The shelf carries the lower delivery bay, 100 N plus its liner, and one door motor. Zero is its underside on the cabin's axis; x runs right, y to the rear.

- Four posts, 19.05 mm square, at x ±170, y -85 and 115, cross-drilled 4.5 mm at z -10.
- Front surround: back face at y -147, fixed at x ±90, z -10.
- Rear shell and liner ties: at y 164, x ±80 and ±100, z -10.
- Motor: hangs from the underside, shaft at x -170, y -126, with a 10 mm boss and four M3 holes on 33 x 18 centred at x -161.5. It turns with 1 N m.
- Four M8 screws on the cabin floor, at (±70, -20) and (±135, 135), need a key from above.

The floor lies 33 mm below. Dry indoor use; 2,000 a year.

Everything except the motor is fixed 10 mm below the shelf, so the sheet turns down on all four sides. The lips reach 17 mm below the underside, stiffen the sheet and stay clear of the floor. They stop short of the corners, so no corner has to be closed.

The material is 1.9 mm DC01, laser-cut, bent and zinc plated. As a plate of 311 mm held at its edges, it sags about 0.9 mm under 100 N in the middle (0.0116 F a²/D).

M4 would find fewer than three threads in this sheet, so the lips have 5.4 mm holes for clinch nuts.

An ear at the front left corner passes ahead of the post and carries the motor. Its 10.2 mm hole centres the boss. Four 18 mm holes let the key through to the M8 screws. The program cuts them after it adds the folded strips, which would otherwise close the two at (±70, -20) and keep the key from two of the screws.

CAD program (build123d, mm):

```python
"""Lower shelf."""

import math
from functools import cache
from build123d import *

SHEET = 1.9
THICK_SHEET = 3.04
LIGHT_PLATE = 4.76
CLEAR = {3: 3.4, 4: 4.5, 5: 5.5, 6: 6.6, 8: 9}  # ISO 273 clearance holes
CLINCH_HOLE = 5.4  # for a self-clinching nut M4
SPACER_L = 92
DECK_TOP = 242.5


def pair(*points):
    """Each point and its mirror image across x = 0."""
    return [(side * x, *rest) for x, *rest in points for side in (-1, 1)]


def grid(across, along, centre=(0, 0)):
    """The four corners of a hole pattern."""
    return [(centre[0] + i * across / 2, centre[1] + k * along / 2) for i in (-1, 1) for k in (-1, 1)]


def slope(degrees):
    return math.tan(math.radians(degrees))


SPACERS = pair((70, -20), (135, 135))
FLOOR_Z = DECK_TOP + SPACER_L
FLOOR_TOP = FLOOR_Z + LIGHT_PLATE
PROFILE, PROFILE_L, PROFILE_X, FRONT_POST_Y, REAR_POST_Y = 19.05, 572, 170, -85, 115
FRAME_IN = PROFILE_X - PROFILE / 2
ROOF_Z = FLOOR_TOP + PROFILE_L
ROOF_TOP = ROOF_Z + THICK_SHEET
ARM_HEIGHTS = (59, 209)  # above a shelf's underside; the upper drive is the lower one upside down
SHELF_Z = (372, ROOF_TOP - sum(ARM_HEIGHTS))
MOUTH_Y, SHELF_REAR_Y, SHELF_LIP, LIP_SCREW = -147, 164, 17, 10
SURROUND_SCREWS = pair(*[(90, z - LIP_SCREW) for z in SHELF_Z])
REAR_SCREWS = pair(*[(80, z - LIP_SCREW) for z in SHELF_Z], (80, ROOF_TOP + 15))
TIE_X = 100
HINGE_X = -PROFILE_X
HINGE_Y = -126
MOTOR_SCREWS = grid(33, 18, (HINGE_X + 8.5, HINGE_Y))  # 46 x 32 worm gearbox
UP = (0, 0, 1)
LEFT = (-1, 0, 0)
RIGHT = (1, 0, 0)
FRONT = (0, -1, 0)
REAR = (0, 1, 0)


def at_x(x):
    """The plane of (y, z) sketches; it faces +x."""
    return Plane.YZ.offset(x)


def at_y(y):
    """The plane of (x, z) sketches; it faces the front."""
    return Plane.XZ.offset(-y)


def outline(points, close=True):
    """A wire through corners (u, v) or (u, v, radius)."""
    spots, turns = [Vector(*p[:2]) for p in points], []
    for k, (spot, point) in enumerate(zip(spots, points)):
        radius = point[2] if len(point) > 2 else 0
        if radius > 0:
            back, on = (spots[k - 1] - spot).normalized(), (spots[(k + 1) % len(spots)] - spot).normalized()
            half = math.radians(back.get_angle(on)) / 2
            run = radius / math.tan(half)
            turns.append([spot + back * run, spot + (back + on).normalized() * (radius / math.sin(half) - radius), spot + on * run])
        else:
            turns.append([spot])
    edges = []
    for k, turn in enumerate(turns):
        if len(turn) > 1:
            edges.append(Edge.make_three_point_arc(*turn))
        if close or k + 1 < len(turns):
            edges.append(Edge.make_line(turn[-1], turns[(k + 1) % len(turns)][0]))
    return Wire(edges)


def grown(points, by, radii=0):
    """An anticlockwise outline with its sides moved out by one distance, or each by its own."""
    by = by if isinstance(by, (list, tuple)) else [by] * len(points)
    spots = [Vector(*p[:2]) for p in points]
    normals = [(b - a).normalized().cross(Vector(0, 0, 1)) for a, b in zip(spots, spots[1:] + spots[:1])]
    moved = []
    for k, point in enumerate(points):
        m, n = normals[k - 1], normals[k]
        turn = m.cross(n).Z
        radius = point[2] + math.copysign(1, turn) * radii if len(point) > 2 and point[2] else 0
        moved.append((point[0] + (by[k - 1] * n.Y - by[k] * m.Y) / turn, point[1] + (by[k] * m.X - by[k - 1] * n.X) / turn, radius))
    return moved


def prism(plane, points, length, draft=0, grow=0):
    """An outline, grown all round, carried along the plane's normal; it narrows by draft on the way."""
    points = grown(points, grow, grow) if grow else points
    if not draft:
        return Solid.extrude(Face(plane * outline(points)), plane.z_dir * length)
    return Solid.make_loft([plane * outline(points), plane.offset(length) * outline(grown(points, -abs(length) * slope(draft)))], True)


def peg(at, way, diameter, length, draft=0):
    """A round pin from a point along a direction, which widens by draft."""
    plane = Plane(at, z_dir=way)
    return Solid.make_cone(diameter / 2, diameter / 2 + length * slope(draft), length, plane) if draft else Solid.make_cylinder(diameter / 2, length, plane)


def ribbon(path, left, right):
    """The outline of a strip that reaches so far to each side of an open path; a corner's radius is the path's."""
    sides = []
    for by in (right, -left):
        first, last = (Vector(*end) + (Vector(*b[:2]) - Vector(*a[:2])).normalized().cross(Vector(0, 0, by)) for end, a, b in ((path[0], *path[:2]), (path[-1], *path[-2:])))
        sides.append([(first.X, first.Y), *[grown(path[k : k + 3], by, by)[1] for k in range(len(path) - 2)], (last.X, last.Y)])
    return sides[0] + sides[1][::-1]


def folded(plane, path, thickness, width):
    """Sheet that lies to the left of a path, bent at an inner radius of one thickness, centred on the plane."""
    corners = []
    for a, b, c in zip(path, path[1:], path[2:]):
        turns_left = (Vector(*b) - Vector(*a)).cross(Vector(*c) - Vector(*b)).Z > 0
        corners.append((*b, thickness * (2 if turns_left else 1)))
    return prism(plane.offset(-width / 2), ribbon([path[0], *corners, path[-1]], thickness, 0), width)


def holes(*patterns):
    """Cuts patterns of (diameter, places) from the sketch in hand."""
    for diameter, places in patterns:
        with Locations(*places):
            Circle(diameter / 2, mode=Mode.SUBTRACT)


MOTOR_SEAT = [(CLEAR[3], MOTOR_SCREWS), (10.2, [(HINGE_X, HINGE_Y)])]  # the gearbox's 10 mm boss is its pilot
SHELF_NUTS = {RIGHT: [(SHEET - FRAME_IN, y) for y in (FRONT_POST_Y, REAR_POST_Y)], LEFT: [(FRAME_IN - SHEET, y) for y in (FRONT_POST_Y, REAR_POST_Y)],
              REAR: [(x, MOUTH_Y + SHEET) for x, _ in SURROUND_SCREWS[:2]], FRONT: [(x, SHELF_REAR_Y - SHEET) for x, *_ in REAR_SCREWS[:2] + pair((TIE_X,))]}


def shelf(carries_motor):
    low = SHEET - SHELF_LIP - 2
    with BuildPart() as tray:
        with BuildSketch():
            with Locations((0, (MOUTH_Y + SHELF_REAR_Y) / 2)):
                RectangleRounded(2 * FRAME_IN - 10, SHELF_REAR_Y - MOUTH_Y - 10, 3)
            if carries_motor:
                with Locations((HINGE_X + 8, HINGE_Y)):
                    RectangleRounded(44, 32, 4)
                holes(*MOTOR_SEAT)
        extrude(amount=SHEET)
        add(folded(at_x(0), [(SHELF_REAR_Y, low), (SHELF_REAR_Y, SHEET), (MOUTH_Y, SHEET), (MOUTH_Y, low)], SHEET, 220))
        add(folded(at_y((FRONT_POST_Y + REAR_POST_Y) / 2), [(FRAME_IN, low), (FRAME_IN, SHEET), (-FRAME_IN, SHEET), (-FRAME_IN, low)], SHEET, REAR_POST_Y - FRONT_POST_Y + PROFILE))
        add([peg((*p, -LIP_SCREW), -Vector(way), CLINCH_HOLE, SHEET) for way, places in SHELF_NUTS.items() for p in places], mode=Mode.SUBTRACT)
        if carries_motor:  # a key reaches the four screws that hold the cabin on the base; cut last, as the folded strips would close two of these holes
            add([peg((*p, 0), UP, 18, SHEET) for p in SPACERS], mode=Mode.SUBTRACT)
    return tray.part


@cache
def make_lower_shelf():
    return shelf(True)


result = make_lower_shelf()
```
